- Closes the pressure port of a hydraulic pump from the works until a mechanic pipes it up, then comes off.
- The port is SAE J518 code 61, 1 inch: a 25 mm opening with four M10 tapped holes on 52.4 x 26.2 mm, centred on it.
- A 2 mm rubber gasket lies between port face and cover.
- M10 hexagon bolts, 16 mm across flats, go in at two opposite corners.
- It keeps dirt out and residual oil in, and never sees working pressure.
- Transport and storage, possibly outdoors.
- 3,000 a year; there is no money for permanent dies.

This cover only has to keep dirt out and press on a gasket, so a flat plate of 3 mm mild steel does. Laser cutting makes the outline without a stamping die, which the budget excludes. Paint protects it outdoors.

The outline follows the bolts. Each corner is an ear of 11 mm radius round an 11 mm hole, which leaves 5.5 mm of steel beside the hole and carries the whole bolt head, 18.5 mm across its corners. Between the ears the long edges bulge slightly, to about 53 mm across the middle, well over the 25 mm opening.

There is a hole over each of the four tapped holes, though two bolts hold the plate. The fitter can use either diagonal and lay the plate either way up. The holes have 1 mm of play on the bolts, so cut edges need no further machining.

The model, in OpenSCAD:

```openscad
// Pressure blank.

$fn = 96;

PRESSURE_BOLTS = [52.4, 26.2];  // SAE J518 code 61, 1 inch, M10
BLANK_T = 3;

ear = 11;
beside = 10.5;
crown = 26.5;
crown_r = 30;
hole = 11;

// Points of the arc that rounds corner c, between its neighbours a and b,
// anticlockwise.
function rounded(a, c, b, r) =
    let (
        u = (a - c) / norm(a - c),
        v = (b - c) / norm(b - c),
        angle = acos(u * v),
        centre = c + (u + v) / norm(u + v) * r / sin(angle / 2),
        from = c + u * r / tan(angle / 2) - centre,
        start = atan2(from[1], from[0]),
        sweep = 180 - angle,
        steps = ceil($fn * sweep / 360)
    )
    [for (i = [0 : steps])
        centre + r * [cos(start + sweep * i / steps), sin(start + sweep * i / steps)]];

// A face from [x, y, radius] corners.
module outline(corners) {
    n = len(corners);
    xy = [for (c = corners) [c[0], c[1]]];
    polygon([
        for (i = [0 : n - 1])
            each rounded(xy[(i + n - 1) % n], xy[i], xy[(i + 1) % n], corners[i][2])
    ]);
}

module flange_holes(bolts) {
    for (x = [-1, 1], y = [-1, 1])
        translate([x * bolts[0] / 2, y * bolts[1] / 2])
            children();
}

// Round ears at the bolts, and a crown over the port.
module blank_outline(bolts, ear, beside, crown, crown_r) {
    x = bolts[0] / 2 + ear;
    y = bolts[1] / 2 + beside;
    outline([
        [0, -crown, crown_r],
        [x, -y, ear],
        [x, y, ear],
        [0, crown, crown_r],
        [-x, y, ear],
        [-x, -y, ear]
    ]);
}

module blank(bolts, hole, thickness) {
    linear_extrude(thickness)
        difference() {
            blank_outline(bolts, ear, beside, crown, crown_r);
            flange_holes(bolts)
                circle(d = hole);
        }
}

blank(PRESSURE_BOLTS, hole, BLANK_T);
```
